The clear round body of our classroom car looks plain. Give it fins, four per car, 200,000 a year, cheap and safe to bump into.

Each fin stands on a PET tube 66.6 mm in diameter, along its axis, on a strip of double-sided tape 19 x 6 mm and 0.1 thick. The tube is bare for 20 mm. At both ends of that length a cap begins, whose rim stands 0.7 mm above the tube. The fin may reach over the caps but must not be lifted off its tape by them. The body is 38 mm long.

The lowest pair points 16° below level. The car may be 100 mm wide at most, which leaves a fin about 17 mm of height above the tube. The only load is a child's finger. Pupils stick the fins on themselves, so either end should be able to point forwards.

Soft foam answers the bump and the cost together. EVA sheet 9 mm thick, cut on a steel-rule die, needs no mould, and it stands upright on its own thickness.

The outline is a symmetrical wedge about 26 mm long and 12 mm high, so it cannot be fitted the wrong way round. At 12 mm the car stays about 90 mm wide over the lower pair, inside the 100.

The base is the part that needs care. A straight base of 26 mm would ride on the caps' rims and hang 0.6 mm above its tape. So the middle 18 mm of the base reaches down to the tape, and both ends are cut back by 0.6 mm. With the tape's 0.1 mm that matches the rims' 0.7.

The tip and the two ends are rounded, by 0.5 and 0.3 mm.

The model, in CadQuery:

```python
"""Fin. A wedge whose base reaches down to its tape between the caps, and clears their rims at both ends. Origin: the middle of its base; +y points to the tip."""

import cadquery as cq

FOAM_T = 9
TAPE_T = 0.1
DRUM_L = 38
DRUM_D = 68
CAP_H = 9
TUBE_D = 66.6
RIM_STEP, RAMP_L = (DRUM_D - TUBE_D) / 2, 1  # the caps stand above the tube; the fin's base ramps down between them
BARE_L = DRUM_L - 2 * CAP_H
FIN_L = 26
FIN_H = 12

toe, sole, relief = FIN_L / 2 + 0.6, BARE_L / 2 - RAMP_L, RIM_STEP - TAPE_T
fin = (
    cq.Workplane("XY")
    .polyline([
        (-toe, relief), (-(sole + RAMP_L - 0.2), relief), (-sole, 0),
        (sole, 0), (sole + RAMP_L - 0.2, relief), (toe, relief), (0, FIN_H),
    ])
    .close()
    .extrude(FOAM_T / 2, both=True)
    .edges("|Z and >Y").fillet(0.5)
    .edges("|Z and (<X or >X)").fillet(0.3)
)

result = fin
```
